The steering handle of a pallet truck tilts on a fixed 16 mm steel pin (15.96 mm actual). Its cast knuckle is 58 mm across and hollow: a 45 mm chamber round the pin holds the return spring, which is put in from one end. This part closes that end and carries the knuckle on the pin there. Measured along the pin from the knuckle's middle, the spring ends at 31.8 mm, the knuckle's end face is at 41.5, and a fixed lug begins at 42. From 25 mm to the end face the knuckle's wall is open over about 130°, where the spring's leg comes out. The knuckle may be bored out to suit. A worker leaning on the lowered handle puts about 6.5 kN on this end; otherwise it only swings through 80° by hand, many times a day. 300 a year.

Lid and bearing are one turned disc of phosphor bronze, which runs on the steel pin without a separate liner.

It fills the room between spring and end face: from 33 to 41.5 mm, 8.5 long. That leaves 1.2 mm to the spring, and the disc ends flush with the knuckle, 0.5 mm from the lug.

The seat in the knuckle is bored to 47 mm, one step wider than the chamber, so the disc is pressed in against a shoulder and can't slide on to the spring. The disc is turned 0.06 mm over its seat, with a taper to start it. The opening for the spring's leg leaves about 230° of seat. That grips less than a full ring, but it wraps more than half the disc, so the disc can't shift sideways, and the lug keeps it from working out.

The bore is reamed to 16.03 mm, 0.07 over the pin. Between its chamfers 7.5 mm bear, so 6,500 / (16 x 7.5) = 54 MPa. That is high for constant running, but it occurs only at rest.

CAD program (build123d, mm):

```python
"""Hinge bush."""

from math import acos, sin, tan
from build123d import *

LUG_IN = 42


def outline(corners):
    """A face from its corners (x, y) or (x, y, radius)."""
    points, ends = [Vector(*c[:2]) for c in corners], []
    for k, (corner, p) in enumerate(zip(corners, points)):
        a, b = (points[k - 1] - p).normalized(), (points[(k + 1) % len(points)] - p).normalized()
        r, half = corner[2] if len(corner) > 2 else 0, acos(max(-1, min(1, a.dot(b)))) / 2
        ends.append((p + a * (r / tan(half)), p + (a + b).normalized() * (r / sin(half) - r), p + b * (r / tan(half))) if r else (p, None, p))
    edges = []
    for (first, mid, last), following in zip(ends, ends[1:] + ends[:1]):
        if mid is not None:
            edges.append(Edge.make_three_point_arc(first, mid, last))
        if (following[0] - last).length > 1e-6:
            edges.append(Edge.make_line(last, following[0]))
    return Face(Wire(edges))


def spin(profile, place=Location(), mode=Mode.ADD):
    """Revolves a profile of (radius, height) corners about the z of a place."""
    revolve(place * (Plane.XZ * outline(profile)), Axis.Z.located(place), mode=mode)


HINGE_BUSH_X = 33
HINGE_BUSH_D = 47
KNUCKLE_HALF = LUG_IN - 0.5

r = HINGE_BUSH_D / 2 + 0.03
with BuildPart() as bush:  # closes the spring chamber and carries that end of the knuckle
    spin([(8.015, HINGE_BUSH_X + 0.5), (8.5, HINGE_BUSH_X), (r - 0.5, HINGE_BUSH_X), (r, HINGE_BUSH_X + 0.8), (r, KNUCKLE_HALF), (8.5, KNUCKLE_HALF), (8.015, KNUCKLE_HALF - 0.5)])

result = bush.part
```
